First pinion of a steering servo, fixed for good on the motor's shaft. Heights are from the motor's front face.

The shaft is 1.5 mm with a knurled end and stops at 4.2 mm. A bearing boss surrounds it up to 1.0 mm. The pinion drives a brass wheel of 54 teeth, module 0.3, 20 degrees, shift -0.45, on 9.6 mm centres. That wheel is 1 mm thick, lies between 2.65 and 3.65 mm, and can float 0.05 mm down and 0.15 mm up. It is slid in sideways before the motor, so the pinion enters the mesh end first.

A plastic tower surrounds the pinion: 2.1 mm radius is free, up to 4.8 mm high.

It runs at up to 10,300 rpm and passes 4.8 mN m at stall, in grease. The ratio is 5.4. Yearly need: 60,000.

54 / 5.4 is 10 teeth. That few need a shift of at least 0.41 to escape undercut; I take 0.45, which makes the tips 3.87 mm across and fits the tower.

The load is small: 4.8 / 1.5 = 3.2 N at the pitch circle, or about 30 MPa at the roots. Brass C360 carries that without hardening and is quick to turn and hob.

The 1.45 mm bore presses onto the 1.5 mm knurl. The wall under the roots is only 0.53 mm, so I want the knurl to bite into soft metal and not stretch a hard ring.

A length of 2 mm, from 2.2 to 4.2 mm, uses the end of the shaft. It gives the press twice the wheel's width to hold on and leaves at least 0.35 mm of full tooth on either side, more than the wheel's float. The free end has a 0.2 mm chamfer to find its way into the waiting wheel.

The part in FreeCAD (millimetres):

```python
"""Motor pinion. Its end toward the motor is at z = 0, which lies 2.2 mm above the motor's front face."""

import FreeCAD as App
import Part
from FreeCAD import Vector
from math import acos, cos, pi, radians, sin, tan


class Gear:
    def __init__(self, module, teeth, shift, play):
        self.module = module
        self.teeth = teeth
        self.shift = shift
        self.play = play


PRESSURE_ANGLE, PINION_PLAY = 20, 0.05
MOTOR_PINION = Gear(0.3, 10, 0.45, PINION_PLAY)


def backlash(gear):
    return gear.module * gear.play


def tip_r(gear):
    return gear.module * (gear.teeth / 2 + 1 + gear.shift)


def root_r(gear):
    return tip_r(gear) - 2.25 * gear.module


MOTOR_PINION_L = 2
MOTOR_PINION_BORE = 1.45


def polar(r, angle):
    return Vector(r * cos(angle), r * sin(angle), 0)


def section(points):
    """A closed outline of (radius, z) points."""
    outline = [Vector(x, 0, z) for x, z in points]
    return Part.Face(Part.makePolygon(outline + outline[:1]))


def half_tooth(gear, r):
    """Half the angle that an involute tooth fills at radius r."""
    alpha = radians(PRESSURE_ANGLE)
    roll = acos(min(1, gear.module * gear.teeth / 2 * cos(alpha) / r))
    thickness = pi / 2 + 2 * gear.shift * tan(alpha) - backlash(gear) / gear.module
    return thickness / gear.teeth + tan(alpha) - alpha - tan(roll) + roll


def teeth(gear):
    """Involute teeth, the first on +X. They run just past the tips, which the turned blank sets."""
    root, tip = root_r(gear), tip_r(gear) + 0.02
    start = max(root, gear.module * gear.teeth / 2 * cos(radians(PRESSURE_ANGLE)))
    foot = half_tooth(gear, start)
    pitch = 2 * pi / gear.teeth
    edges = []
    for i in range(gear.teeth):
        middle = i * pitch
        flanks = [[polar(r, middle + side * half_tooth(gear, r)) for r in (start, (start + tip) / 2, tip)] for side in (-1, 1)]
        if start > root:
            edges.append(Part.LineSegment(polar(root, middle - foot), flanks[0][0]).toShape())
        edges.append(Part.Arc(*flanks[0]).toShape())
        edges.append(Part.LineSegment(flanks[0][-1], flanks[1][-1]).toShape())
        edges.append(Part.Arc(*reversed(flanks[1])).toShape())
        if start > root:
            edges.append(Part.LineSegment(flanks[1][0], polar(root, middle + foot)).toShape())
        # Root of the gap up to the next tooth
        gap = [polar(root, middle + angle) for angle in (foot, pitch / 2, pitch - foot)]
        edges.append(Part.Arc(*gap).toShape())
    return Part.Face(Part.Wire(edges))


tip, bore = tip_r(MOTOR_PINION), MOTOR_PINION_BORE / 2
profile = section([(bore, 0), (tip, 0), (tip, MOTOR_PINION_L - 0.2), (tip - 0.2, MOTOR_PINION_L), (bore, MOTOR_PINION_L)])
# Half a pitch round, so that the blank's seam falls in a gap and splits no tooth
profile.rotate(Vector(0, 0, 0), Vector(0, 0, 1), 180 / MOTOR_PINION.teeth)
blank = profile.revolve(Vector(0, 0, 0), Vector(0, 0, 1), 360)
part = blank.common(teeth(MOTOR_PINION).extrude(Vector(0, 0, MOTOR_PINION_L)))

result = part
Part.show(result)
```
